A 6 mm pan stem runs vertically through this part, which passes the load to the lever of an analytical balance while two guides let it move only up and down. Measured from the stem's axis and the lower guide, the guides clamp at heights 0 and 56 mm on 10 mm wide legs 12 mm either side, with screws 2 mm forward, and bend from 8 mm forward; two 8 mm stem bushes enter at the same heights, with a spring stack 12 mm across and 20.3 mm long between them; a coupling strip lies 16 mm forward, with screws at 10 mm and, driven from behind, 45 mm; a weight carrier seats at 28.5 mm, with screws 13 mm behind and 10 mm either side; and two fixed 4 mm pins, 13 mm either side at 27 mm, come from the front, end 3 mm short of the stem's axis and must catch the part after 0.15 mm. It sees 20 N pushes 40 mm off centre, has 52 mm of width, and works beside a 6061-T6 frame at 10 to 30 °C, 3,000 a year.

Guides, bushes, coupling and carrier all meet in this block, and their seats fit one side profile. It is therefore extruded in 6061-T6, the frame's alloy, so the guides stay parallel as the room warms. The profile is sawn 36 mm wide, just enough for the guides' legs, and stress-relieved before the two guide seats are milled 56 mm apart.

The stem's bushes go in at the same two faces, the widest spacing the block offers. A 20 N push at the pan's rim then loads each bush with 20 × 40 / 54 = 15 N, taking 54 mm between their middles. An 18 × 22 mm window through the block holds the spring stack, and the driver reaches the coupling's upper screw through it.

A lug in front takes the coupling strip, and a 6 mm shelf behind takes the carrier. Two blind holes of 4.3 mm surround the 4 mm pins, which gives the 0.15 mm of freedom in every direction across them.

CAD program (OpenSCAD, mm):

```openscad
// Receiver. The stem's axis stands at x = 0, y = 46, and the lower guide's seat
// lies at z = 20; the front is toward -y.

$fn = 96;

PAN_Y = 46;
LEAF_T = 0.1;
GUIDE_Z = [20, 76];
GUIDE_X = 12;
RECEIVER_Y = [38, 54];
RECEIVER_HALF = 18;
GUIDE_Y = RECEIVER_Y[0] + 6;
STOP_PINS = [for (x = [-13, 13]) [x, 47]];
PIN_D = 4;
PIN_GAP = 0.15;
PIN_DEPTH = 6;
COUPLING_Y = 30;
COUPLING_Z = 30;
BUSH_D = 8;
WINDOW_HALF = 9;
WINDOW_Z = [49, 71];
WINDOW_R = 3;
CARRIER_Z = 48.5;
CARRIER_SCREWS = [for (x = [-10, 10]) [x, 59]];
SIDES = [-1, 1];
UP = [0, 0, 0];  // rotations that turn +z into the way of a hole
DOWN = [180, 0, 0];
REAR = [-90, 0, 0];
THREAD = 3;
PITCH = 0.5;  // ISO coarse thread
TAP_ROOM = 1.5;  // drilled depth beyond the thread
EPS = 0.01;

function unit(v) = v / norm(v);

// Points of the arc that rounds the square corner p between its neighbours a and b.
function corner(a, p, b, r) =
    let (u = unit(a - p), v = unit(b - p))
    [for (t = [0 : 360 / $fn : 90]) p + r * (u + v - v * cos(t) - u * sin(t))];

// A face from square corners [u, v] or [u, v, radius].
module outline(corners) {
    n = len(corners);
    xy = [for (c = corners) [c[0], c[1]]];
    polygon([
        for (i = [0 : n - 1])
            each len(corners[i]) == 3
                ? corner(xy[(i + n - 1) % n], xy[i], xy[(i + 1) % n], corners[i][2])
                : [xy[i]]
    ]);
}

module panel(x, y, r) {
    offset(r = r) offset(delta = -r)
        translate([x[0], y[0]]) square([x[1] - x[0], y[1] - y[0]]);
}

// A round hole from its mouth, open by EPS.
module bore(at, along, d, depth) {
    translate(at) rotate(along) translate([0, 0, -EPS])
        cylinder(d = d, h = depth + EPS);
}

// A tapped hole with the drilled room beyond its thread.
module tapped(at, way, depth) {
    bore(at, way, THREAD, depth);
    bore(at, way, THREAD - PITCH, depth + TAP_ROOM);
}

// A side profile (y, z), drawn out along x to both sides.
module across(half) {
    rotate([90, 0, 90]) linear_extrude(2 * half, center = true) children();
}

module guide_holes(y) {
    for (s = SIDES) {
        tapped([s * GUIDE_X, y, GUIDE_Z[0]], UP, 8);
        tapped([s * GUIDE_X, y, GUIDE_Z[1]], DOWN, 8);
    }
}

module receiver_section() {
    y0 = RECEIVER_Y[0];
    y1 = RECEIVER_Y[1];
    lug = COUPLING_Y + LEAF_T;
    shelf = CARRIER_SCREWS[0][1] + 5;
    outline([
        [y0, GUIDE_Z[0]],
        [y1, GUIDE_Z[0]],
        [y1, CARRIER_Z - 6, 2],
        [shelf, CARRIER_Z - 6, 1],
        [shelf, CARRIER_Z, 0.5],
        [y1, CARRIER_Z, 0.4],
        [y1, GUIDE_Z[1]],
        [y0, GUIDE_Z[1]],
        [y0, COUPLING_Z + 4, 2],
        [lug, COUPLING_Z + 4, 0.4],
        [lug, COUPLING_Z - 4, 0.4],
        [y0, COUPLING_Z - 4, 2]
    ]);
}

module receiver() {
    difference() {
        across(RECEIVER_HALF) receiver_section();

        tapped([0, COUPLING_Y + LEAF_T, COUPLING_Z], REAR, 9);
        for (p = CARRIER_SCREWS)
            tapped([p[0], p[1], CARRIER_Z], DOWN, 6 + EPS);  // through the shelf
        guide_holes(GUIDE_Y);

        bore([0, PAN_Y, GUIDE_Z[0]], UP, BUSH_D, GUIDE_Z[1] - GUIDE_Z[0] + EPS);

        // the window is also the way in for the coupling's upper screw
        translate([0, RECEIVER_Y[1] + EPS, 0]) rotate([90, 0, 0])
            linear_extrude(RECEIVER_Y[1] - RECEIVER_Y[0] + 2 * EPS)
                panel([-WINDOW_HALF, WINDOW_HALF], WINDOW_Z, WINDOW_R);

        for (p = STOP_PINS)
            bore([p[0], RECEIVER_Y[0], p[1]], REAR, PIN_D + 2 * PIN_GAP, PIN_DEPTH);
    }
}

receiver();
```
